Needed: 600 a year of a short support between the main beam of a tracked carrier and the fork of its front track wheel.

Distances are from the beam's outer face and from the support's axis.
- The beam offers a flat side 40 mm high, with edges rounded by 5 mm, centred on the axis.
- The fork's nearer plate is upright, parallel to that face and 72.3 mm from it. Its lower edge is 26 mm below the axis and ends 26 mm ahead of it; from there the plate's outline slopes up and forward.
- The wheel's centre is 125 mm out and up to 78 mm ahead of the axis. It can push up with 2.2 kN when the carrier climbs a kerb.
- The fork's only other support is 118 mm behind the axis.
- It sits inside the track, in mud and water, and is joined permanently at both ends.

With the other support 118 mm behind, the wheel's 2.2 kN levers up to 2.2 x 196 / 118 = 3.65 kN onto this piece. Taken at the wheel's centre, 125 mm out, that is 457 N m at the beam.

A 40 x 40 x 2 square tube in S235 has a section modulus of about 3,470 mm³, so the stress is near 132 MPa, against a yield of 235. Its 40 mm side matches the beam's face, and leaves at least 6 mm of plate below and ahead for a fillet weld.

The tube is sawn square to 72.3 mm. At the fork it meets a flat plate. At the beam only the middle 30 mm of the face is flat: the tube's upper and lower walls end over the rounded edges, with a gap of 1 mm at their inside and 5 mm at their outside. These two walls carry the bending, so the weld must fill both gaps flush with the tube. The welds close both ends, so a 5 mm hole at mid-length lets hot air out. It is in one wall only, which is placed underneath so that water drains too.

The part in FreeCAD (millimetres):

```python
"""Strut, with the origin at its mid-length: x runs along it, the beam's face is at x = -length / 2, and y is up."""

import FreeCAD as App
import Part
from FreeCAD import Vector

TUBE = 40
DECK_WALL = 2
DECK_CORNER = 4
RAIL_Y = 195
BEAM_FACE_Y = RAIL_Y + TUBE / 2
VENT_D = 5
CHEEK_T = 6
TRACK_Y = 340
IDLER_L = 60
COLLAR_L = 10
BRIDGE_L = IDLER_L + 2 * COLLAR_L
FORK_PLAY = 0.7
FORK_W = BRIDGE_L + 2 * (CHEEK_T + FORK_PLAY)
STRUT_L = TRACK_Y - FORK_W / 2 - CHEEK_T - BEAM_FACE_Y


def rounded_bar(length, size, corner):
    bar = Part.makeBox(length, size, size, Vector(-length / 2, -size / 2, -size / 2))
    long_edges = [e for e in bar.Edges if abs(e.CenterOfMass.x) < 1e-6]
    return bar.makeFillet(corner, long_edges)


length = STRUT_L
wall = DECK_WALL
corner = DECK_CORNER
holes = [0]
d = VENT_D
through = False

tube = rounded_bar(length, TUBE, corner).cut(rounded_bar(length, TUBE - 2 * wall, corner - wall))
depth = 3 * TUBE if through else 4 * wall
for x in holes:
    tube = tube.cut(Part.makeCylinder(d / 2, depth, Vector(x, -TUBE / 2 - depth / 2, 0), Vector(0, 1, 0)))

result = tube
Part.show(result)
```
